An echo sounder of up to 10 kg hangs between the hulls of a survey catamaran on an upright pole, which must hold it still at 4 knots and lead its 10 mm cable, with a 21 mm plug, up through the inside. Heights count from the pole's lower end, where a 110 mm aluminium flange carries the sounder: a clamp bored 60.2 grips from 281 to 326, and an M6 screw through the clamp's port side at 306 has to fix heading and depth. The water's drag is about 26 N, acting up to 40 below the pole; the pole stands in salt water, and 60 are needed a year.

The clamp sets the outside at 60 mm. A 2 mm wall leaves a 56 mm bore, through which the plug passes easily.

What matters is that the sounder doesn't tilt. With all 26 N taken 321 mm below the clamp, the 60 x 2 tube bends by less than 0.01°. Should the boat lie on its side, 10 kg gives 98 N x 321 mm = 31 N m, or 6 MPa, so strength is no concern.

The pole is 330 long and stands 4 mm out of the clamp, which therefore grips over its full height.

One 6.6 mm hole at 306, through the port wall only, takes the index screw. The screw has 0.6 mm of play in it, so the sounder returns to the same depth within 0.6 mm and to the same heading within 1.2° each time it is refitted. 6063 tube is sawn square, drilled, welded to its flange and powder-coated against salt water.

The model, in CadQuery:

```python
"""Sonar pole."""

import cadquery as cq

CLEAR = {3: 3.4, 4: 4.5, 5: 5.5, 6: 6.6, 8: 9, 10: 11}  # ISO 273 medium
FRAME_TOP = 580
POLE_D = 60
POLE_WALL = 2
POLE_TOP = 584
POLE_LENGTH = 330
INDEX_DROP = 20


def make_ring(bore, outside, width):
    return cq.Workplane("XY").circle(outside / 2).circle(bore / 2).extrude(width)


POLE_INDEX = (0, POLE_D / 2, POLE_LENGTH - POLE_TOP + FRAME_TOP - INDEX_DROP)

pole = make_ring(POLE_D - 2 * POLE_WALL, POLE_D, POLE_LENGTH).cut(
    cq.Workplane("XZ", origin=POLE_INDEX).circle(CLEAR[6] / 2).extrude(2 * POLE_WALL)
)

result = pole
```
